A desk flap 958 mm wide slides on two carriages, one at each end. If someone pulls at one corner, one carriage must not run ahead of the other. Design the member that links them.

It fits between two steel plates, 941.9 mm apart, that ride on the carriages. Each offers two holes for 4 mm screws, 46 mm apart from front to back, 12 mm above a fixed deck. The flap's underside is 41 mm above the deck. Your part travels 250 mm with the flap. At full draw, a round steel counterplate, 14 mm across and 2 thick, sits on the middle of its front edge and meets a magnet, also 12 mm above the deck, that holds with 30 N. The magnet's face is then 14 mm ahead of the plates' front holes. Freeing it takes up to 43 N, at worst applied at one corner. Indoors; 300 a year.

The job is stiffness in the horizontal plane, so the member is a flat board: 941.9 x 70 x 18 mm. A 43 N push at one corner bends that end with at most 43 x 0.942 / 2 = 20 N m, and the two screws, 46 mm apart, hold it with up to 440 N each. A narrow batten would have to bring them closer and load them harder.

Plywood stays flat and keeps its length between the plates. At 18 mm it runs 3 mm above the deck and 20 mm below the flap. Its ends have 2.8 mm pilot holes, 28 mm deep, 12 and 58 mm from the front edge. One 2.1 mm hole in the middle of that edge takes the counterplate's screw.

The board is sawn from sheet, bored in a jig so that both ends match, then stained and lacquered, as it shows behind the drawn flap.

The part in CadQuery (millimetres):

```python
"""Tie rail. y = 0 is its front edge; z = 0 is its mid-thickness, 12 mm above the deck."""

import cadquery as cq

WIDTH = 1000
PANEL = 18
INNER = WIDTH / 2 - PANEL
SLIDE_T = 11
SLIDE_IN = 3
PLATE_T = 3.04
CARRIER_X = INNER + SLIDE_IN - SLIDE_T - PLATE_T  # inner face
TIE_W = 70
TIE_SCREWS = (12, 58)
PILOT = {3: 2.1, 4: 2.8}

result = cq.Workplane("XY").box(2 * CARRIER_X, TIE_W, PANEL, centered=(True, False, True))

for s in (-1, 1):
    result = result.cut(
        cq.Workplane("YZ", origin=(s * CARRIER_X, 0, 0))
        .pushPoints([(y, 0) for y in TIE_SCREWS])
        .circle(PILOT[4] / 2)
        .extrude(-s * 28)
    )

result = result.cut(cq.Workplane("XZ").circle(PILOT[3] / 2).extrude(-15))
```
